Inside a robot's wrist, a shaft takes 360 Nm, 700 Nm at peak, from a bevel-type wheel to an idler gear, in oil and at up to 74 rpm. Along its axis from the wrist's middle plane, the idler (module 4, 43 teeth, 25°, shift −0.3, 112 mm between centres) spans 125 to 169 mm, a bearing of 40 mm bore 101.5 to 120.5 mm with a 2.5 mm support ring behind it, the shrunk-on and keyed wheel of 35 mm bore −59.5 to 29.5 mm with a 0.5 mm shim at each end, and a bearing of 35 mm bore −60 to −78 mm, followed by an M35 × 1.5 nut. The shop cannot grind teeth after hardening; 1,500 a year.

On 112 mm centres, an idler of 43 teeth leaves 13 for the pinion, which is too small to slip over a useful shaft. The pinion is therefore cut on the shaft itself. It is turned from 16MnCr5 between chuck and centre, keyseated, hobbed and case-hardened, and then only the journals and the wheel's seat are ground.

- **Teeth:** a shift of +0.3 thickens their roots and matches the idler. They run from 123 to 170 mm, a little past the idler at both ends, and are cut slightly thin because hardening moves them.
- **Hob run-out:** the tooth roots lie on 44.4 mm, so the hob passes freely over the 40 mm journal.
- **Overhang:** at peak the teeth push with 700 / 0.026 / cos 25° = 30 kN, 36 mm from the bearing's middle. That bends the 40 mm journal to about 170 MPa.
- **Wheel seat:** 35.02 mm with a 10 mm keyseat, up to a shoulder at 30 mm.
- **Between the seats:** 39 mm, so the larger bearing slides over it.
- **Undercuts:** a grinding wheel leaves a radius in a sharp corner. The shim and the support ring have only 0.04 mm of play round the shaft, so that radius would hold them off their shoulders. The ground seats therefore end at 30 and 123 mm in undercuts 2 mm wide and 0.3 mm deep, with 0.25 mm radii at the bottom, turned before hardening. Both stay clear of the keyseat and the bearing, and the support ring still rests on 0.5 mm of the journal, which centres it.

The part in CadQuery (millimetres):

```python
"""Hypoid shaft."""

import math
import cadquery as cq

LEAD = 0.6  # lead-in chamfer of seats and shaft ends
TIGHT = 0.02  # interference of a press fit
OUTPUT_ANGLE = 25  # pressure angle of the wrist's output gears

MODULE, TEETH, SHIFT = 4, 13, 0.3
THINNING = 0.06  # its share of the backlash
TIP = MODULE * (TEETH + 2 + 2 * SHIFT)
GEARS_5_Y = (-125, -169)
PINION_5_FOOT, PINION_5_RING = -GEARS_5_Y[0] - 2, 2.5
PINION_5_BEARING = PINION_5_FOOT - PINION_5_RING - 19
PINION_5_END = 1 - GEARS_5_Y[1]

HYPOID_SHOULDER = 30
KEY_WIDTH, KEY_DEPTH, KEY_LENGTH = 10, 5, 80
UNDERCUT_WIDTH, UNDERCUT_DEPTH, UNDERCUT_RADIUS = 2, 0.3, 0.25  # narrower than the support ring, which the journal still centres
UNDERCUTS = [(35 + TIGHT, HYPOID_SHOULDER), (40 + TIGHT, PINION_5_FOOT)]  # ground diameter, and the shoulder where it ends


def polar(radius, angle):
    return radius * math.cos(angle), radius * math.sin(angle)


def undercut(d, shoulder):
    """What is taken from the corner of a ground seat, so that the grinding wheel can run out."""
    floor, clear, start = d / 2 - UNDERCUT_DEPTH, d / 2 + 0.2, shoulder - UNDERCUT_WIDTH
    r = UNDERCUT_RADIUS
    return (
        cq.Workplane("XZ")
        .moveTo(clear, start)
        .lineTo(floor + r, start)
        .tangentArcPoint((-r, r))
        .lineTo(floor, shoulder - r)
        .tangentArcPoint((r, r))
        .lineTo(clear, shoulder)
        .close()
        .revolve(360, (0, 0), (0, 1))
        .rotate((0, 0, 0), (0, 0, 1), 23)
    )


def pinion(start, end):
    """Involute teeth, one of them on +x."""
    angle = math.radians(OUTPUT_ANGLE)
    top = TIP / 2
    base, root = MODULE * TEETH / 2 * math.cos(angle), top - 2.25 * MODULE
    half = (math.pi / 2 + 2 * SHIFT * math.tan(angle) - THINNING / MODULE) / TEETH + math.tan(angle) - angle
    radii = [base + (top - base) * part for part in (0, 0.1, 0.3, 0.65, 1)]
    flank = [(r, half - math.tan(math.acos(base / r)) + math.acos(base / r)) for r in radii]
    pitch = 2 * math.pi / TEETH

    teeth = cq.Workplane("XY", origin=(0, 0, start)).moveTo(*polar(root, -flank[0][1]))
    for k in range(TEETH):
        middle = k * pitch
        up = [polar(r, middle - a) for r, a in flank]
        down = [polar(r, middle + a) for r, a in reversed(flank)]
        teeth = (
            teeth.lineTo(*up[0])
            .threePointArc(up[1], up[2])
            .threePointArc(up[3], up[4])
            .threePointArc(polar(top, middle), down[0])
            .threePointArc(down[1], down[2])
            .threePointArc(down[3], down[4])
            .lineTo(*polar(root, middle + flank[0][1]))
            .threePointArc(polar(root, middle + pitch / 2), polar(root, middle + pitch - flank[0][1]))
        )
    return teeth.close().extrude(end - start)


seat = 35 / 2 + TIGHT / 2
journal = 40 / 2 + TIGHT / 2

shaft = (
    cq.Workplane("XZ")
    .polyline([
        (0, -89),
        (17.5 - LEAD, -89),
        (17.5, -89 + LEAD),
        (17.5, -80 - LEAD),
        (17.5 - LEAD, -80),
        (16.3, -80),
        (16.3, -76),
        (seat - LEAD, -76),
        (seat, -76 + LEAD),
        (seat, HYPOID_SHOULDER),
        (19.5 - LEAD, HYPOID_SHOULDER),
        (19.5, HYPOID_SHOULDER + LEAD),
        (19.5, PINION_5_BEARING - 6),
        (journal, PINION_5_BEARING - 6),
        (journal, PINION_5_FOOT),
        (0, PINION_5_FOOT),
    ])
    .close()
    .revolve(360, (0, 0), (0, 1))
)

keyseat = (
    cq.Workplane("YZ", origin=(35 / 2 - KEY_DEPTH, 0, HYPOID_SHOULDER - 5 - KEY_LENGTH / 2))
    .rect(KEY_WIDTH, KEY_LENGTH)
    .extrude(KEY_DEPTH + 1)
    .edges("|X")
    .fillet(KEY_WIDTH / 2 - 0.1)
)

result = shaft.union(pinion(PINION_5_FOOT, PINION_5_END)).cut(keyseat)
for corner in UNDERCUTS:
    result = result.cut(undercut(*corner))
```
